A 3.8 kg bench mixer shakes sideways with up to 5 N and must not creep, so a flat part under its cast housing has to bring at least 1 kg of its weight, low down; 3,000 a year are needed. With x from the housing's centreline and y toward the rear, the flat underside runs from y = -129 mm, at the middle of a front edge bowed by 7 mm, to y = 124 mm, and is 120 mm wide at the rear and about 127 mm near the front. Four rubber feet are held by M5 screws that pass into the housing at x = ±36.5, y = -84 and 93.5 mm, the cover's screws lie in 8.5 mm recesses at x = ±50, y = -111 and 115 mm and must stay within a screwdriver's reach, and spills and 70% ethanol get underneath.

Weight is the job, so I use mild steel, 5 mm thick: about 29,200 mm² x 5 mm x 0.00785 g/mm³ = 1.15 kg. At 4 mm it would be 0.92 kg, which is too light, and aluminium would have to be over 14 mm thick for the same mass.

A flat plate needs no tool if it is laser cut, which suits 3,000 a year. Its outline follows the housing's and stays about 1 mm inside the flat underside, so it bears right up to its edge.

The four foot holes are 5.5 mm, which gives the M5 screws 0.25 mm all round. The four access holes are 10 mm and clear the 8.5 mm recesses, so the cover's screws can be undone with plate and feet in place. All the holes are wider than the plate is thick, so the laser cuts them too. Powder coating keeps spills from rusting the steel.

The model, in build123d:

```python
"""Bottom plate."""

import math
from build123d import *

LENGTH = 266
WIDTH = 137
BOW = 7
REAR_R = 11
FRONT_R = 16
FOOT_H = 8
BOTTOM_T = 5
SEAM_Z = 60
SEAM_R = 238
LOWER_LEAN = -7
BASE_Z = FOOT_H + BOTTOM_T
FEET = [(x, y) for y in (-84, 93.5) for x in (-36.5, 36.5)]
CASE_X = 50
CASE_FRONT = -111
CASE_REAR = 115
ACCESS_D = 10
COLUMNS = [(x, y, top) for y, top in ((CASE_FRONT, 32), (CASE_REAR, 68)) for x in (-CASE_X, CASE_X)]  # heights


def tan(degrees):
    return math.tan(math.radians(degrees))


def plan(z, lean, inset):
    """The outline at height z of walls that lean away from the seam."""
    def step(y):
        return inset + tan(lean) * (z - SEAM_Z + SEAM_R - math.sqrt(SEAM_R**2 - y**2))
    nose, corner = -LENGTH / 2, BOW - LENGTH / 2
    side, rear, x, y = WIDTH / 2 - step(0), LENGTH / 2 - step(0), WIDTH / 2 - step(corner), corner + step(corner)
    with BuildSketch() as outline:
        with BuildLine():
            Polyline((-side, 0), (-side, rear), (side, rear), (side, 0))
            for s in (1, -1):
                TangentArc((s * side, 0), (s * x, y), tangent=(0, -1))
            ThreePointArc((-x, y), (0, nose + step(nose)), (x, y))
        make_face()
        fillet(outline.vertices().group_by(Axis.Y)[-1], max(REAR_R - step(0), 2))
        fillet(outline.vertices().group_by(Axis.Y)[0], FRONT_R - step(corner + BOW))
    return outline.sketch


with BuildPart() as plate:
    with BuildSketch():
        add(plan(BASE_Z, LOWER_LEAN, 4))
        with Locations(FEET):
            Circle(2.75, mode=Mode.SUBTRACT)
        with Locations([(x, y) for x, y, z in COLUMNS]):
            Circle(ACCESS_D / 2, mode=Mode.SUBTRACT)
    extrude(amount=BOTTOM_T)

result = plate.part
```
